Two upright steel flanks, 60 mm apart, form each tine of a log grapple, and this part closes the log side between them so that the tine becomes a box. Forward and up from the tine's back face at ground level, the flanks' edges run from a hinge nose of radius 42 about (493, 812), along an arc of radius 345 about (462, 418), down a 5° slope to (653, 55), then down at 31° to a sole whose top is 10 mm up. A hinge sleeve of 70 mm diameter fills the nose. The logs, 500 kg a tine, should rest on the flanks' edges, with only soft bark pressing on this part. It is welded in along both sides, outdoors use in mud follows, and 400 are needed a year.

A single strip from tip to hinge avoids a cross seam in the pocket where the logs lie. It is laser cut from 6 mm S355, 60 mm wide to fit between the flanks, bent on the brake and rolled.

Its open face lies 6 mm below the flanks' edges all along. This keeps the logs on the edges and leaves a corner for a 4.5 mm fillet clear of the bark. The rolled face therefore has a radius of 351, not 345. Where the slope steepens from 5° to 31°, the strip has one 26° bend with an inside radius of 14.

Both ends land on steel. The lower end's hidden corner touches the sole's top, about 705 forward. The upper end stops 18 mm short of the hinge axis, where the hidden face, 30 mm from that axis, meets the 35 mm radius of the sleeve.

CAD program (CadQuery, mm):

```python
"""Throat strip."""

from math import acos, atan2, cos, degrees, dist, radians, sin, sqrt, tan
import cadquery as cq


def polar(centre, radius, angle):
    return (centre[0] + radius * cos(radians(angle)), centre[1] + radius * sin(radians(angle)))


def bearing(a, b):
    return degrees(atan2(b[1] - a[1], b[0] - a[0]))


SOLE_T = 10
BOX_W, PLATE_T = 72, 6
STRIP_W = BOX_W - 2 * PLATE_T
PIVOT, NOSE_R = (493, 812), 42
THROAT, THROAT_R, TINE_SLOPE = (462, 418), 345, 5
BEVEL_AT, BEVEL_ANGLE = 653, 31
STRIP_RECESS = 6  # the strip lies below the side plates' edges all along, which leaves a corner for a fillet of 4.5 mm
STRIP_BEND_R = 14
SLEEVE_D = 70
NOSE_TANGENT = bearing(THROAT, PIVOT) + degrees(acos((THROAT_R + NOSE_R) / dist(THROAT, PIVOT)))
STRIP_SHORT = sqrt((SLEEVE_D / 2) ** 2 - (NOSE_R - STRIP_RECESS - PLATE_T) ** 2)  # the strip meets the sleeve so far before the pivot


def bevel_knee(recess):
    """Where the tine's top and its bevel meet, so far inside the side plate's edge."""
    root = polar(THROAT, THROAT_R, -90 - TINE_SLOPE)
    knee = (BEVEL_AT, root[1] - (BEVEL_AT - root[0]) * tan(radians(TINE_SLOPE)))
    return polar(knee, recess / cos(radians(BEVEL_ANGLE - TINE_SLOPE) / 2), -90 - (BEVEL_ANGLE + TINE_SLOPE) / 2)


def throat_line():
    """The throat strip's open face: tip, knee, both ends of its roll, and its end at the sleeve."""
    knee, radius = bevel_knee(STRIP_RECESS), THROAT_R + STRIP_RECESS
    tip = polar(knee, (knee[1] - SOLE_T - PLATE_T * cos(radians(BEVEL_ANGLE))) / sin(radians(BEVEL_ANGLE)), -BEVEL_ANGLE)
    end = polar(polar(PIVOT, STRIP_RECESS - NOSE_R, NOSE_TANGENT), STRIP_SHORT, NOSE_TANGENT + 90)
    return [tip, knee, polar(THROAT, radius, -90 - TINE_SLOPE), polar(THROAT, radius, NOSE_TANGENT), end]


tip, knee, roll_from, roll_to, end = throat_line()
back_knee = bevel_knee(STRIP_RECESS + PLATE_T)
back_r = THROAT_R + STRIP_RECESS + PLATE_T

strip = (
    cq.Workplane("XY")
    .moveTo(*tip)
    .lineTo(*knee)
    .lineTo(*roll_from)
    .threePointArc(polar(THROAT, THROAT_R + STRIP_RECESS, 180), roll_to)
    .lineTo(*end)
    .lineTo(*polar(end, PLATE_T, NOSE_TANGENT))
    .lineTo(*polar(THROAT, back_r, NOSE_TANGENT))
    .threePointArc(polar(THROAT, back_r, 180), polar(THROAT, back_r, -90 - TINE_SLOPE))
    .lineTo(*back_knee)
    .lineTo(*polar(tip, PLATE_T, -90 - BEVEL_ANGLE))
    .close()
    .extrude(STRIP_W / 2, both=True)
)

# the bend at the knee
strip = (
    strip.edges("|Z")
    .edges(cq.selectors.NearestToPointSelector((*knee, 0)))
    .fillet(STRIP_BEND_R + PLATE_T)
)
strip = (
    strip.edges("|Z")
    .edges(cq.selectors.NearestToPointSelector((*back_knee, 0)))
    .fillet(STRIP_BEND_R)
)

result = strip
```
